A shoe rack's shelves are screwed to its round legs, and this part puts the thread into the end of a shelf rail.

Measure along the rail from the nearest point of the leg. The leg is 16 mm across and stands square to the rail. The rail is a steel tube, 10 mm outside and 9 mm inside, cut square 1 mm from the leg. A 3 mm hole in its wall starts at 14.5 mm and must stay open. An M5 screw comes through the leg and reaches in 9 mm.

The customer has one hex key and nothing to hold the part with. He tightens to 1.5 Nm, a pull of about 1,500 N. Nothing else braces the rack lengthwise, so the joint must resist 4.5 Nm of tilting. The rail is already painted when your part goes in. Expect damp. We use 360,000 a year.

Paint rules out welding, so this is a sleeve pressed into the rail. The shank is 9.1 mm across its knurl in the 9 mm bore, with a lead-in from 8.5 mm. It ends 13.5 mm from the leg, 1 mm short of the hole.

A 10 mm collar stops on the rail's end and fills the 1 mm to the leg. The screw's pull therefore goes straight into the leg, not through the press fit. The collar's face is a saddle of 8 mm radius, 1.5 mm deep. It keeps the insert from turning and bears all round the screw: 1,500 N on a 5 mm lever resists up to 7.5 Nm.

The M5 thread runs right through, with a 5.6 mm countersink to lead the screw in. At this volume the blank is cold-headed from C10C wire, pierced and knurled. The saddle is milled and the thread tapped in one holding, which keeps them square. Black zinc plating handles the damp.

CAD program (CadQuery, mm):

```python
"""Insert. A collared sleeve, tapped M5 through; its saddle runs along X, with the root on z = 0."""

import cadquery as cq

LEG_D = 16
RAIL_D = 10
RAIL_WALL = 0.5
THREAD_D = 5
THREAD_MOUTH_D = 5.6  # countersunk, to lead the screw in
SADDLE_DEPTH = 1.5  # the collar beds on the leg all round the screw, and so braces the rack
COLLAR_H = 1  # from the saddle's root to the rail's end, on which it stops, so the screw's pull goes straight into the leg
SHANK_L, PRESS_FIT = 12.5, 0.1  # cross-knurled too: the crests take up the scatter of the rail's bore
SHANK_D = RAIL_D - 2 * RAIL_WALL + PRESS_FIT
SHANK_TIP_D, SHANK_LEAD_IN = 8.5, 0.8

tip_z = -COLLAR_H - SHANK_L
mouth_z = -(THREAD_MOUTH_D - THREAD_D) / 2  # 90 degree countersink

saddle = (
    cq.Workplane("YZ")
    .center(0, LEG_D / 2)
    .circle(LEG_D / 2)
    .extrude(RAIL_D, both=True)
)

insert = (
    cq.Workplane("XZ")
    .polyline([
        (THREAD_D / 2, tip_z), (SHANK_TIP_D / 2, tip_z), (SHANK_D / 2, tip_z + SHANK_LEAD_IN), (SHANK_D / 2, -COLLAR_H),
        (RAIL_D / 2, -COLLAR_H), (RAIL_D / 2, SADDLE_DEPTH), (THREAD_MOUTH_D / 2, SADDLE_DEPTH),
        (THREAD_MOUTH_D / 2, 0), (THREAD_D / 2, mouth_z),
    ])
    .close()
    .revolve(360, (0, 0, 0), (0, 1, 0))
    .cut(saddle)
)

result = insert
```
